This part lets a lamp's head roll on its forearm, with 4.5 mm wiring running through it. The datum is the outer face of the swivel's collar; plus runs into the forearm.

- The forearm's sleeve has a 12 mm bore, which narrows to 11 at 40.5. Its mouth, at 5.4, is a cone of 16.2 mm diameter, 12 degrees to the axis.
- An M4 screw points inwards at 34.5, its tip 4.6 mm from the axis. It must end the turn at 142 degrees each way and keep the part in.
- The collar, with a lip 2 mm thick, a wave spring pressed to 1.5 mm and a 0.5 mm tab washer pass over the part; their bores are 14.3, 14.4 and 14.3 mm. The tab washer presses at 4.0 with 345 N.
- At −8 the wrist casting begins: a 13 mm bore, 20 deep, with an M4 cone-point screw 13 mm in. Seen from the forearm at mid-turn, this screw stands 40 degrees anticlockwise from the point opposite the stop screw.

The swivel must hold 1.3 N m; steel on steel gives 0.18. The part also carries the arm's earth from the casting to the sleeve. Quantity: 3,000 a year.

Everything here is round and coaxial, so I turn it from free-cutting steel, with cone and journal cut in one chucking. Cone and dimple stay bare of paint, for the earth passes through them.

The cone matches the sleeve's mouth. Pressed with 345 N at a mean radius of 7.05 mm, it holds 0.18 × 345 × 0.00705 / sin 12° = 2.1 N m. Behind it a journal of 11.92 mm runs to 39 mm and keeps the part straight in the bore.

For the stop I mill a groove 5 mm wide, down to 8.8 mm diameter, nearly all the way round. The tooth left standing meets the screw at each end of the turn, and the groove's sides hold the part in when the collar is off. The bore is 7 mm, so 0.9 mm of wall remains under the groove and the screw never reaches the wires.

Outwards, a 14 mm stub passes the collar and ends in a 12.95 mm pin, 18 mm long, with a dimple for the set screw.

The part in FreeCAD (millimetres):

```python
"""Wrist spigot."""

import FreeCAD as App
import Part
from FreeCAD import Vector
from math import cos, radians, sin, tan

ROLL_MIDDLE = 130
PIN_D = 12.95
LEAD_IN = 0.4
LOCK_D, LOCK_L, LOCK_AT, DIMPLE = 4, 4, 13, 0.9  # a set screw in a blind dimple lines each pin up, locks it and carries the earth across
SHORT_PIN_L = 18
BORE_CHAMFER = 0.6
LIP = 2
BREAK = 0.5
STUB_D, FLANGE_D, MOUTH, MOUTH_D, GRIP_CONE = 14, 16.5, 5.4, 16.2, 12
WAVE_H = 1.5
TAB_WASHER_T = 0.5
JOURNAL_D = 12
JOURNAL_PLAY = 0.08
JOURNAL_END = 39
CORD_BORE = 7
GROOVE_D, GROOVE_W, GROOVE_CUTTER, GROOVE_END = 8.8, 5, 8, 36  # the stop screw runs in it; the cutter's centre stops so many degrees from the tooth's middle
WRIST_STUB = 8
STOP_AT = 34.5


def tangent(angle):
    return tan(radians(angle))


def point(d):
    return d / 2 / tangent(59)


def make_lock_screw(z, turn=0):
    """A lock screw whose point lies in a pin's dimple."""
    tip = PIN_D / 2 - DIMPLE
    section = Part.makePolygon([
        Vector(tip, 0, z),
        Vector(tip + point(LOCK_D), 0, z + LOCK_D / 2),
        Vector(tip + LOCK_L, 0, z + LOCK_D / 2),
        Vector(tip + LOCK_L, 0, z),
        Vector(tip, 0, z),
    ])
    screw = Part.Face(section).revolve(Vector(0, 0, z), Vector(1, 0, 0), 360)
    screw.rotate(Vector(0, 0, 0), Vector(0, 0, 1), turn)
    return screw


SPIGOT_SHOULDER = LIP + WAVE_H + TAB_WASHER_T


def cone_z(d):
    return MOUTH + (MOUTH_D - d) / 2 / tangent(GRIP_CONE)


GROOVE_PATH_R = (GROOVE_D + GROOVE_CUTTER) / 2


def make_groove():
    """The stop screw runs in a groove that is closed to the bore: it ends the turn, and keeps the spigot in when the collar is off."""
    inner = GROOVE_PATH_R - GROOVE_CUTTER / 2
    outer = GROOVE_PATH_R + GROOVE_CUTTER / 2
    c, s = cos(radians(GROOVE_END)), sin(radians(GROOVE_END))
    end_x = GROOVE_PATH_R * c + GROOVE_CUTTER / 2 * s
    end_y = GROOVE_PATH_R * s - GROOVE_CUTTER / 2 * c
    z = STOP_AT - GROOVE_W / 2
    outer_start = Vector(outer * c, outer * s, z)
    outer_end = Vector(outer * c, -outer * s, z)
    inner_start = Vector(inner * c, -inner * s, z)
    inner_end = Vector(inner * c, inner * s, z)
    outline = Part.Wire([
        Part.Arc(outer_start, Vector(-outer, 0, z), outer_end).toShape(),
        Part.Arc(outer_end, Vector(end_x, -end_y, z), inner_start).toShape(),
        Part.Arc(inner_start, Vector(-inner, 0, z), inner_end).toShape(),
        Part.Arc(inner_end, Vector(end_x, end_y, z), outer_start).toShape(),
    ])
    return Part.Face(outline).extrude(Vector(0, 0, GROOVE_W))


tail_end = -WRIST_STUB - SHORT_PIN_L
journal = JOURNAL_D - JOURNAL_PLAY

# The (diameter, z) corners of the section
profile = [
    # the bore's mouth, which is eased for the wires
    (CORD_BORE, tail_end + BORE_CHAMFER),
    (CORD_BORE + 2 * BORE_CHAMFER, tail_end),
    # pin
    (PIN_D - LEAD_IN, tail_end),
    (PIN_D, tail_end + 1),
    (PIN_D, -WRIST_STUB),
    # Stub, shoulder, friction cone and journal
    (STUB_D, -WRIST_STUB),
    (STUB_D, SPIGOT_SHOULDER),
    (FLANGE_D, SPIGOT_SHOULDER),
    (FLANGE_D, cone_z(FLANGE_D)),
    (journal, cone_z(journal)),
    (journal, JOURNAL_END - BREAK),
    (journal - 2 * BREAK, JOURNAL_END),
    (CORD_BORE + 2 * BORE_CHAMFER, JOURNAL_END),
    (CORD_BORE, JOURNAL_END - BORE_CHAMFER),
]

section = Part.makePolygon([Vector(d / 2, 0, z) for d, z in profile + profile[:1]])
body = Part.Face(section).revolve(Vector(0, 0, 0), Vector(0, 0, 1), 360)

result = body.cut(make_groove()).cut(make_lock_screw(-WRIST_STUB - LOCK_AT, ROLL_MIDDLE - 90))
Part.show(result)
```
